A fan cools a vacuum pump by blowing past the pump's end plate. This part keeps fingers off the back of the fan and lets the air through.

Distances run from the plate's inner face toward the fan, angles from the horizontal.
- Carrier: three arms on the plate, turned to Ø227.2, from 9 to 23 mm, at 25°, 145° and 265°. Their outer edge at 23 is chamfered 1.5. Each has a radial M5 thread at 16.
- Plate: outer face at 17, covering at least Ø144; bolt heads reach 22.3; hub within radius 53, to 43.
- Fan: Ø204, 1,440 rpm; hub from 46, blades from 48.
- A cowl, Ø230 inside, slides over this part and shares its screws.
- Oil fitting at 31 mm and 282°, up to 17 wide, ending at radius 70. Its Ø8 pipe, fitted afterwards from outside, runs on to radius 106, then turns toward the cylinder.
- Room air, 12 to 40 °C.
- 3,000 a year.

The guard has to close the ring between plate and cowl, pass air and leave a way for the oil pipe. A shallow cup does this in one piece: its skirt sits on the arms and its floor is the grille. It is drawn from 1 mm DC01, a soft steel that draws well, then trimmed, pierced and painted.

- **Skirt:** Ø227.2 inside to fit the arms, Ø229.2 outside, which leaves 0.4 all round under the cowl. Three Ø6 holes take the M5 screws.
- **Floor:** its inner face lies at 25, so it clears the bolt heads by 2.7. The fan's hub is 20 beyond it.
- **Slots:** 45, each 6 wide, too narrow for a finger.
- **Middle hole:** Ø116 clears the plate's hub. Fingers are kept from it by the gap of only 8 between plate and floor.
- **Notch:** 20 wide, to pass the oil fitting; that leaves 6 on each side of the pipe. It cuts through the skirt as well, because the pipe comes in from outside.

The model, in CadQuery:

```python
"""Fan guard.

x = 0 is the open rim of the skirt, 9 mm from the plate's inner face, and the fan lies toward -x. Angles run from +y toward +z.
COWL_X and GUARD_X count along the shaft from the middle of the pump's cylinder, where the plate's inner face is at -78.
"""

from math import atan2, degrees
import cadquery as cq

COWL_X = -82
COWL_R = 116
COWL_T = 1
COWL_SCREW_AT, COWL_HOLE, COWL_ANGLES = 12, 6, (25, 145, 265)
GRILLE_W = 6
GUARD_X, GUARD_L, GUARD_T, GUARD_PLAY = -87, 17, 1, 0.8
GUARD_R = COWL_R - COWL_T - GUARD_PLAY / 2
GUARD_BEND, GUARD_HOLE, GUARD_NOTCH, GUARD_SLOTS = 5, 116, 20, (48, 66, 107)  # slots in a full circle, from and to radius
COIL_R = 103.5
FAN_PIPE_Y = 22
FAN_FEED_ANGLE = degrees(atan2(-COIL_R, FAN_PIPE_Y))

# A drawn ring on the end plate's arms. Its slotted floor keeps fingers from the back of the fan, and is notched for the oil pipe
count, inner, outer = GUARD_SLOTS
step = 360 / count
guard = (
    cq.Workplane("YZ")
    .circle(GUARD_R)
    .extrude(-GUARD_L)
    .faces("<X")
    .edges()
    .fillet(GUARD_BEND)
    .faces(">X")
    .shell(-GUARD_T)
)

# The slots that lie clear of the notch
slots = (
    cq.Workplane("YZ")
    .polarArray((inner + outer) / 2, FAN_FEED_ANGLE + 2 * step, step, count - 3, fill=False)
    .slot2D(outer - inner, GRILLE_W)
    .extrude(-GUARD_L)
)
hole = cq.Workplane("YZ").circle(GUARD_HOLE / 2).extrude(-GUARD_L)
notch = (
    cq.Workplane("YZ")
    .rect(COWL_R, GUARD_NOTCH, centered=(False, True))
    .extrude(-GUARD_L)
    .rotate((0, 0, 0), (1, 0, 0), FAN_FEED_ANGLE)
)
guard = guard.cut(slots).cut(hole).cut(notch)

screw_hole = (
    cq.Workplane("XZ", origin=(COWL_X - COWL_SCREW_AT - GUARD_X, COWL_R, 0))
    .circle(COWL_HOLE / 2)
    .extrude(4)
)
for a in COWL_ANGLES:
    guard = guard.cut(screw_hole.rotate((0, 0, 0), (1, 0, 0), a))

result = guard
```
